The gripping module of a pipe crawler snaps to its neighbour by magnet. This cap carries the magnet and is fixed to the module's end plate.

Datum is the cap's outer face. A 5 × 1 mm disc magnet sits flush with it. The opposite face bears on a flat twelve-sided plate, 6 mm across flats. Legs hinge on lines 3.15 mm from the axis, and the cap must not reach them. Length is precious: 2 mm at most.

Separating the modules pulls with about 2.5 N. Users slide the module off sideways, holding it by this cap because the legs are fragile. We build 40 a year.

The hinge lines limit the diameter to under 6.3 mm. At 6.2 mm the cap stays 0.05 mm inside them and backs practically the whole plate, about 29 mm² of glue. The 2.5 N pull is then only 0.09 MPa.

The magnet pocket is 5.2 mm across and 1 mm deep, which gives 0.1 mm of glue round the disc and sets it flush. That leaves a wall of 0.5 mm and, with a total length of 1.6 mm, a closed floor of 0.6 mm. The floor is the glue face and keeps the magnet's adhesive off the plate. A 0.3 mm chamfer at the pocket's mouth guides the magnet in and leaves a 0.2 mm rim.

The cap is printed in clear resin, standing on its closed face, so the pocket needs no supports.

The part in FreeCAD (millimetres):

```python
"""Anchor cap."""

import FreeCAD as App
import Part
from FreeCAD import Vector

MAGNET_T = 1
POCKET_D = 5.2  # for a 5 x 1 disc magnet, with 0.1 of glue all round
LEAD_IN = 0.3
ANCHOR_CAP_D, ANCHOR_CAP_L = 6.2, 1.6

cap = Part.makeCylinder(ANCHOR_CAP_D / 2, ANCHOR_CAP_L)
cap = cap.cut(Part.makeCylinder(POCKET_D / 2, MAGNET_T))

# lead-in at the mouth of the pocket
mouth = [
    e
    for e in cap.Edges
    if isinstance(e.Curve, Part.Circle)
    and abs(e.Curve.Radius - POCKET_D / 2) < 1e-6
    and abs(e.Curve.Center.z) < 1e-6
]
cap = cap.makeChamfer(LEAD_IN, mouth)

result = cap
Part.show(result)
```
